- Turns the screw that sets a fire nozzle's spray, at 75 rpm from an 1,800 rpm motor.
- Datum: the worm's axis plane, z = 0, square to the wheel's axis.
- Worm: stainless, single start, right-hand, module 1, 12 mm pitch diameter; its axis lies 18 mm from the wheel's.
- Shaft: 12 mm, with a 3 mm parallel key that stands 1.2 mm out of it.
- Bearing inner rings, 17.1 mm outside, clamp the wheel at z = −7 and +9.
- The wheel enters with its shaft through a 28 mm bore.
- Peak torque 1.4 N m, in grease, for some ten seconds at a time.
- 300 a year.

The speeds ask for 24:1, so a single-start worm needs 24 teeth. At module 1 the pitch diameter is 24 mm, which agrees with the 18 mm centre distance, and the 26 mm tips pass the 28 mm bore.

Worm teeth slide more than they roll. Phosphor bronze runs well on stainless steel in grease and takes the wear instead of the worm. The blank is turned from bar, and the teeth are hobbed 8 mm wide at the worm's lead angle. They have no throat, so the wheel's exact place along the shaft doesn't matter.

At peak, 1.4 N m on a 12 mm radius is 117 N. Without a throat the worm bears only on the middle of a tooth, so some 4 mm of its width carries that: it bends with about 87 MPa, which the bronze bears. The point of contact itself starts at some 1,300 MPa, so the bronze yields and wears there until it has bedded in. A hollow 0.12 mm deep is 4 mm wide and brings the pressure down to about 440 MPa; it costs only a little backlash.

The 17 mm hub is 16 mm long and fills the space between the bearing rings without touching their outer halves. A broached keyway takes the key.

CAD program (FreeCAD, mm):

```python
"""Nozzle wheel. The worm's axis plane, z = 0 in the brief, lies at z = 194 here."""

import math
import FreeCAD as App
import Part
from FreeCAD import Vector

MODULE = 2
WORM_PITCH_D = 24  # this and MODULE are a larger worm's, with the same lead angle
LEAD_ANGLE = math.degrees(math.atan(MODULE / WORM_PITCH_D))
BACKLASH = 0.06  # of the module, on each of worm and wheel
KEY_W = 3
SMALL_WORM_Z = 194
SMALL_MODULE = 1
SMALL_TEETH = 24
SMALL_WIDTH = 8
GEAR_CASE_Z = 177
BEARING_BORE = 12
BEARING_W = 8
COVER_SPIGOT_L = 2  # centres the cover in the bearings' bore
REAR_BEARING_Z, FRONT_BEARING_Z = GEAR_CASE_Z + COVER_SPIGOT_L, 2 * SMALL_WORM_Z - GEAR_CASE_Z - BEARING_W


def radial(angle, radius=1, z=0):
    return Vector(radius * math.cos(math.radians(angle)), radius * math.sin(math.radians(angle)), z)


def wheel_section(module, teeth, z):
    """The involute teeth of a worm wheel at z from its middle."""
    pitch_r, pressure = module * teeth / 2, math.radians(20)
    root_r, base_r = pitch_r - 1.25 * module, pitch_r * math.cos(pressure)
    thickness, twist = module * (math.pi / 2 - BACKLASH), z * math.tan(math.radians(LEAD_ANGLE)) / pitch_r

    def flank(side, r, turn=0):
        roll = math.acos(min(base_r / r, 1))
        half = thickness / 2 / pitch_r + math.tan(pressure) - pressure - math.tan(roll) + roll
        return radial(turn + math.degrees(twist + side * half), r, z)

    radii = (root_r, (root_r + pitch_r + module) / 2, pitch_r + module)
    edges = []
    for k in range(teeth):
        turn = 360 * k / teeth
        rising = [flank(-1, r, turn) for r in radii]
        falling = [flank(1, r, turn) for r in radii[::-1]]
        following = flank(-1, root_r, 360 * (k + 1) / teeth)
        edges += [
            Part.Arc(*rising).toShape(),
            Part.LineSegment(rising[-1], falling[0]).toShape(),
            Part.Arc(*falling).toShape(),
            Part.LineSegment(falling[-1], following).toShape(),
        ]
    return Part.Wire(edges)


def wheel_rim(module, teeth, width, bore_r):
    """The toothed rim, with its middle at z = 0."""
    rim = Part.makeLoft([wheel_section(module, teeth, z) for z in (-width / 2, 0, width / 2)], True, False)
    return rim.cut(Part.makeCylinder(bore_r, 2 * width, Vector(0, 0, -width)))


def turned(outside, inside):
    """A plain turned piece from its outer and inner contours, both listed along +z."""
    points = [Vector(r, 0, z) for r, z in [*outside, *inside[::-1]]]
    profile = Part.Face(Part.makePolygon([*points, points[0]]))
    return profile.revolve(Vector(0, 0, 0), Vector(0, 0, 1), 360)


def eased(r, start, end, edge=0.5):
    """A cylinder's contour with both edges broken; a negative edge for a bore."""
    return [(r - edge, start), (r, start + abs(edge)), (r, end - abs(edge)), (r - edge, end)]


def keyway(shaft_d, start, end):
    return Part.makeBox(shaft_d / 2 + 1.4, KEY_W, end - start, Vector(0, -KEY_W / 2, start))


WHEEL_HUB_Z, WHEEL_HUB_R = (REAR_BEARING_Z + BEARING_W, FRONT_BEARING_Z), 8.5
WHEEL_INSIDE = eased(BEARING_BORE / 2, *WHEEL_HUB_Z, -0.4)

wheel = turned(eased(WHEEL_HUB_R, *WHEEL_HUB_Z, 0.3), WHEEL_INSIDE)
rim = wheel_rim(SMALL_MODULE, SMALL_TEETH, SMALL_WIDTH, WHEEL_HUB_R - 0.5)
wheel = wheel.fuse(rim.translated(Vector(0, 0, SMALL_WORM_Z))).removeSplitter()
wheel = wheel.cut(keyway(BEARING_BORE, *WHEEL_HUB_Z))

result = wheel
Part.show(result)
```
